On each side of a mower's chassis, a post carries the crank that lifts the cutting deck. The post stands on a 10 mm doubler welded to the chassis plate's inner face. Dimensions run inwards from the doubler's inner face, in mm.

- One M12 bolt comes through a 12.2 mm hole in the plate and the doubler and reaches 16 past the doubler's face.
- The crank's hub turns on the post in two plain bearings of 20 bore. The hub runs from 44 to 88, with a bearing flange of 1.5 beyond each end.
- The hub needs 1 of end float against the post. The far post stops it moving the other way.
- The radial load is 2 kN at the hub's middle, 66 from the doubler.
- Only the post's foot can be held while the bolt is tightened.
- Mud, water, salt; 600 a year.

A post held at one end bends most at its foot, so it is thick there and steps down to the bearings. It is turned from hexagon bar of C45, 36 mm across flats. The first 12 mm stay hexagonal: a spanner holds them, and they give the joint a wide seat.

From there it is 26 mm in diameter. The load, 54 mm away, gives 66 MPa, allowing for the tapped hole. The shoulder is at 41.5 mm, which is the bearing flange at 42.5 less the 1 mm float. The journal is 19.95 mm in diameter and ends at 88 mm with a 1 mm chamfer to lead the bearings on. Stress at the shoulder is 63 MPa.

The foot is tapped M12 with 20 mm of thread, more than the bolt reaches. Zinc plating protects it.

CAD program (FreeCAD, mm):

```python
"""Crank post."""

import math
import FreeCAD as App
import Part
from FreeCAD import Vector

FRAME = 4
HEAVY = 10
PLAY = 0.05
SIDE_Y = 322
INNER_Y = SIDE_Y - FRAME
DOUBLER_Y = INNER_Y - HEAVY
CRANK_HUB_L = 44
CRANK_HUB_Y = 220
LINER_BORE = 20
LINER_FLANGE = 1.5
POST_FOOT = 12
POST_D = 26
POST_THREAD = 20
LIFT_FLOAT = 1

JOURNAL_R = (LINER_BORE - PLAY) / 2
CRANK_SHOULDER = DOUBLER_Y - CRANK_HUB_Y - CRANK_HUB_L - LINER_FLANGE - LIFT_FLOAT
CRANK_POST_L = DOUBLER_Y - CRANK_HUB_Y
flats = 36  # its foot's hexagon, for a spanner
POST_DRILLED = POST_THREAD + 7

corner_r = flats / 2 / math.cos(math.radians(30))
corners = [Vector(corner_r * math.cos(math.radians(60 * k)), corner_r * math.sin(math.radians(60 * k)), 0) for k in range(6)]
foot = Part.Face(Part.makePolygon(corners + corners[:1])).extrude(Vector(0, 0, POST_FOOT))

post = Part.makeCylinder(POST_D / 2, CRANK_SHOULDER - POST_FOOT, Vector(0, 0, POST_FOOT))
journal = Part.makeCylinder(JOURNAL_R, CRANK_POST_L - 1 - CRANK_SHOULDER, Vector(0, 0, CRANK_SHOULDER))
tip = Part.makeCone(JOURNAL_R, JOURNAL_R - 1, 1, Vector(0, 0, CRANK_POST_L - 1))
piece = foot.multiFuse([post, journal, tip]).removeSplitter()

drill = Part.makeCylinder(6, POST_DRILLED).fuse(Part.makeCone(6, 0, 3, Vector(0, 0, POST_DRILLED))).removeSplitter()
piece = piece.cut(drill)

result = piece
Part.show(result)
```
